- Takes the torque of three planet gears to a pinion outside the gearbox.
- Datum: the gearbox's output face.
- Ahead of it: a standard shaft end, 12 mm across and 25 long, for a pinion with a 4 × 4 × 16 key and an M4 end screw.
- Behind it: two bearings of 12 mm bore at 1 to 11 mm and 20 to 30 mm. Their inner rings are 18.4 mm outside. A 0.5 mm shim and a 1 mm circlip hold them from the front.
- Planets: 9 mm wide, beginning at 35.8 mm, on three 4 mm pins, 11.2 mm from the axis.
- The surrounding toothed ring is 31.6 mm at its tips.
- Crash stop: 18 Nm, with 1,095 N across the pinion 24 mm ahead of the datum.
- Work: peaks of 12 Nm, with 730 N at the same place.
- Speed 218 rpm, reversing; 1,000 a year.

The bending moment is greatest at the front bearing: 1,095 N × 30 mm / 169.6 mm³ = 194 MPa, or about 215 MPa with the torque. The stress peaks in the circlip groove, though: 1,095 N × 24.6 mm / 149.3 mm³ = 180 MPa, which the groove's sharp corners raise about 2.6 times, to some 470 MPa. A crash stop is too rare to tire the shaft, but the working peaks of 12 Nm bring two thirds of this stress, some 310 MPa, and it reverses as the shaft turns. C45 bears about 350 MPa of reversed bending, only a tenth more, and heat-treated 42CrMo4 about 500 MPa, 1.6 times the stress, so the shaft is made of the latter.

Shaft and planet carrier are turned as one piece. A separate carrier would need a joint for 18 Nm in the 5.8 mm between bearing and planets.

The carrier disc is 31 mm across and 5 mm thick, 0.3 mm clear of the ring's teeth. Its three holes are reamed to 3.97 mm, so that 4 mm pins are tight. A 17 mm shoulder, 0.7 mm long, touches only the bearing's inner ring and keeps the disc off the outer one.

The journals are ground to 12.005 mm. The shaft end is 11.98 mm, so that bearings and pinion slide over it. The circlip groove is 11.5 mm across, right in front of the shim. The keyway is 2.5 mm deep and closed at both ends, and the end thread is M4 × 12.

CAD program (build123d, mm):

```python
"""Output shaft."""

import math
from build123d import *

EDGE, LEAD_IN = 0.3, 0.5  # chamfers of free edges and of seats
PITCH = {2.5: 0.45, 3: 0.5, 4: 0.7, 5: 0.8}  # ISO 261 coarse
SHAFT_D, SHAFT_LENGTH, SHAFT_PLAY = 12, 25, 0.02
KEY_W = 4
KEY_LENGTH = 16
KEY_X = -14.5
KEYWAY_SHAFT = 2.5
SHAFT_END_THREAD = 12  # depth of the M4
OUTPUT_BEARING = (12, 32, 10)
OUTPUT_BEARING_D, OUTPUT_BEARING_W = OUTPUT_BEARING[1:]
SHOULDER_D = 17
JOURNAL_D = SHAFT_D + 0.005
OUTPUT_BEARINGS_X = (1, 20)  # the front one takes 2.6 times the tooth force: 1.9 kN at 12 N m and 2.8 kN at 18, of a static rating of 3.1
SHIM_T = 0.5
SHAFT_CLIP_T, SHAFT_GROOVE_D, SHAFT_GROOVE_W = 1, 11.5, 1.1
OUTPUT_CLIP_X = OUTPUT_BEARINGS_X[0] - SHIM_T - SHAFT_CLIP_T
SPACER_X, OUTPUT_SHOULDER_X = (x + OUTPUT_BEARING_W for x in OUTPUT_BEARINGS_X)
PIN_RADIUS = 11.2
PIN_D = 4
PLANET_ANGLES = (0, 120, 240)
PIN_HOLE_D = PIN_D - 0.03  # reamed undersize, so that the pins are tight
CARRIER_D, CARRIER_T, OUTPUT_CARRIER_X = 31, 5, OUTPUT_SHOULDER_X + 0.7
OUTPUT_SHAFT = (
    [(SHAFT_D - SHAFT_PLAY, -SHAFT_LENGTH, LEAD_IN), (SHAFT_D - SHAFT_PLAY, OUTPUT_CLIP_X + 0.5), (JOURNAL_D, OUTPUT_CLIP_X + 0.6), (JOURNAL_D, OUTPUT_SHOULDER_X),
     (SHOULDER_D, OUTPUT_SHOULDER_X), (SHOULDER_D, OUTPUT_CARRIER_X), (CARRIER_D, OUTPUT_CARRIER_X, EDGE), (CARRIER_D, OUTPUT_CARRIER_X + CARRIER_T, EDGE)],
    [],
)
OUTPUT_SHAFT_GROOVE = (SHAFT_GROOVE_D, OUTPUT_CLIP_X, SHAFT_GROOVE_W)
OUTPUT_KEY = (SHAFT_D, KEY_X, KEY_LENGTH, KEY_W, KEYWAY_SHAFT)


def polar(radius, angle):
    return radius * math.cos(math.radians(angle)), radius * math.sin(math.radians(angle))


def bolt_circle(diameter, angles):
    return [polar(diameter / 2, angle) for angle in angles]


def contour(outside, inside):
    """The closed half section of a turned piece, as (radius, z), with its chamfers."""
    corners = outside + (inside[::-1] or [(0, outside[-1][1])])
    if not inside or inside[0][0] == 0:
        corners.append((0, outside[0][1]))
    spots, points = [Vector(c[0] / 2, c[1]) for c in corners], []
    for k, (corner, spot) in enumerate(zip(corners, spots)):
        beside = (spots[k - 1], spots[(k + 1) % len(spots)])
        points += [spot + (other - spot).normalized() * corner[2] for other in beside] if len(corner) == 3 else [spot]
    return [(p.X, p.Y) for p in points]


def section(outside, inside):
    with BuildSketch(Plane.XZ) as half:
        with BuildLine():
            Polyline(*contour(outside, inside), close=True)
        make_face()
    return half.sketch


def groove(floor, start, width, beyond):
    """The half section of a groove, from its floor to the diameter beyond."""
    low, high = sorted((floor, beyond))
    return section([(high, start), (high, start + width)], [(low, start), (low, start + width)])


def key_seat(diameter, middle, length, width, depth):
    """The floor of a shaft's keyway, which opens toward +x."""
    with BuildSketch(Plane((diameter / 2 - depth, 0, middle), x_dir=(0, 0, 1), z_dir=(1, 0, 0))) as floor:
        SlotOverall(length, width)
    return floor.sketch


def blind_hole(d, depth, tapped=False):
    """The room of a blind hole down from z = 0; a tapped one is drilled three pitches deeper, at the core size."""
    core, drilled = (d - PITCH[d], depth + 3 * PITCH[d]) if tapped else (d, depth)
    steps = [(d / 2, 0), (d / 2, -depth), (core / 2, -depth)] if tapped else [(d / 2, 0)]
    with BuildPart() as room:
        with BuildSketch(Plane.XZ):
            with BuildLine():
                Polyline((0, 0), *steps, (core / 2, -drilled), (0, -drilled - 0.3 * core), close=True)
            make_face()
        revolve(axis=Axis.Z)
    return room.part


def on_face(z, points, rear):
    """Places for holes that enter a rear face or a front face at z."""
    return [Location((x, y, z), (0 if rear else 180, 0, 0)) for x, y in points]


with BuildPart() as shaft:
    revolve(section(*OUTPUT_SHAFT), Axis.Z)
    revolve(groove(*OUTPUT_SHAFT_GROOVE, SHOULDER_D), Axis.Z, mode=Mode.SUBTRACT)
    extrude(key_seat(*OUTPUT_KEY), KEY_W, dir=(1, 0, 0), mode=Mode.SUBTRACT)
    with Locations(on_face(-SHAFT_LENGTH, [(0, 0)], rear=False)):
        add(blind_hole(4, SHAFT_END_THREAD, tapped=True), mode=Mode.SUBTRACT)
    with Locations(bolt_circle(2 * PIN_RADIUS, PLANET_ANGLES)):
        Hole(PIN_HOLE_D / 2)

result = shaft.part
```
